- Carries one rear corner of a 0.96 kg robot vacuum on hard floors, about 2.4 N.
- Free-running on a fixed steel pin, 2 mm in diameter, whose axis is 12.5 mm above the floor.
- The housing is 11.6 mm wide inside at the pin, and its roof curves round the pin at a radius of 13.5 mm.
- The housing doesn't swivel. Both trailing wheels lie on one line across the robot and the driven turret in front steers, so the wheel rolls through a turn and slides sideways only when the robot is pushed that way.
- Hair and dust reach it; no grease.
- Needed: 200,000 a year, two to a robot.

The wheel should roll without grease and slide without gripping when the robot is pushed sideways, so it has no tyre. Acetal does both jobs: it is slippery on the floor and runs dry on the steel pin through a 2.15 mm bore.

The hub is 10.8 mm long, which leaves about 0.4 mm of play at each end. The rim is only 9 mm wide, so the small hub ends touch the housing first and the rim never rubs. Over that length the pressure on the pin is 2.4 / (2 x 10.8) = 0.11 MPa.

The tread is 25 mm across and crowned, which puts the contact near the middle and gives the mould its draft from a parting line at the crown. Hub and rim are joined by a 2 mm web, so there is no thick section to sink.

The model, in CadQuery:

```python
"""Trailing wheel. z runs along the pin, from the middle of the wheel."""

import cadquery as cq

THIN = 2
PIN_BORE = 2.15
ROLLER_D = 25
ROLLER_W = 9

r, half, hub = ROLLER_D / 2, ROLLER_W / 2, ROLLER_W / 2 + 0.9

result = (
    cq.Workplane("XZ")
    .moveTo(PIN_BORE / 2, 0)
    .lineTo(PIN_BORE / 2, hub)
    .lineTo(2.7, hub)
    .lineTo(2.9, THIN / 2)
    .lineTo(r - 2.8, THIN / 2)
    .lineTo(r - 2.6, half)
    .lineTo(r - 1.6, half)
    .threePointArc((r - 0.5, half - 1.8), (r, 0))
    .mirrorX()
    .revolve(360, (0, 0, 0), (0, 1, 0))
)
```
